- The gripping face on each of two robot fingers that pick up suspect bags and objects.
- Datum: the fingertip and the finger's middle line.
- Seat: flat metal, 23 mm wide, reaching 62 mm back from the tip.
- On the seat stand four screw heads, 4.7 mm across and 1.4 mm high, at 5 and 36 mm from the tip, ±7.5 mm from the middle. They must not touch what is gripped.
- With the jaws shut the two seats are 4 mm apart at the tips, and the pads should just meet there. From the tip, each seat leans back by 1.5°, so that the tips grip first.
- Load: 300 N of pressure on each pad. A 20 kg object pulls along each with 98 N.
- Sun, rain and cold.
- Wears, and is replaced by the user.
- 120 a year, plus spares.

To hold 20 kg between two pads pressed with 300 N, the face needs a friction of 196 / 600 = 0.33. Rubber gives that on most dry surfaces, and EPDM stands sun and weather. In rain, 20 kg is not assured: on a wet, smooth surface the friction can fall to 0.2, which holds only 0.2 × 600 / 9.81 = 12 kg, and the operator must be told so.

The pad is a plain piece of 2 mm sheet, 60 × 23 mm with 1 mm corners. Two such pads fill the 4 mm between the seats at the tips. Cut flat by laser, it needs no mould, and spares come from the same sheet.

Four holes of 4.8 mm fit closely round the screw heads. The heads lie 0.6 mm below the gripping face of a new pad, and they take the pull along the finger, which the bond under the pad would otherwise carry alone. As the seats lean back, a hard, flat object puts its 300 N on about the last 21 mm of the pad, at 0.66 MPa. Rubber with a modulus of 5 MPa, about 70 Shore A, then gives by 0.55 mm at the tip and by just under 0.5 mm over the nearest heads, even if nothing holds it sideways. A new pad of full thickness so keeps them clear, but by little more than 0.1 mm. Such sheet can be 0.2 mm too thin, and wear soon takes the rest: metal then touches the object, and the pad as drawn misses that need. It must be cut from 3 mm sheet, and each seat 1 mm deeper, so that the pads still just meet at the tips. The heads then lie 1.6 mm below the face; the thicker rubber gives by 0.6 mm over them, which leaves 1 mm for wear and the sheet's tolerance.

The part in build123d (millimetres):

```python
"""Finger pad.

x runs along the finger, with the fingertip at x = 94, and y across it from the middle line.
The pad lies on its seat at z = 0 and grips with its face at z = 2.
"""

from functools import cache
from build123d import *

def both(points):
    """The points and their twins across the x axis."""
    return [(x, s * y) for x, y in points for s in ((1, -1) if y else (1,))]


def above(z, points=((0, 0),)):
    """Mouths of holes in a face that looks along +z."""
    return [Pos(x, y, z) for x, y in points]


BUTTON_HEAD = {2.5: (4.7, 1.4), 3: (5.7, 1.65), 4: (7.6, 2.2), 5: (9.5, 2.75), 6: (10.5, 3.3)}
FINGER_HALF = 11.5
FINGER_TIP = 94
PAD = 2
PAD_START = 34
PAD_SCREWS = both([(x, 7.5) for x in (58, FINGER_TIP - 5)])
DOWN = (Align.CENTER, Align.CENTER, Align.MAX)
CUT = Mode.SUBTRACT


def drilled(places, diameter, depth):
    with Locations(*places):
        Cylinder(diameter / 2, depth, align=DOWN, mode=CUT)


@cache
def make_finger_pad():
    with BuildPart() as pad:
        with BuildSketch():
            with Locations(((PAD_START + FINGER_TIP) / 2, 0)):
                RectangleRounded(FINGER_TIP - PAD_START, 2 * FINGER_HALF, 1)
        extrude(amount=PAD)
        drilled(above(PAD, PAD_SCREWS), BUTTON_HEAD[2.5][0] + 0.1, PAD)  # the screws' heads lie below its face, and take its shear
    return pad.part


result = make_finger_pad()
```
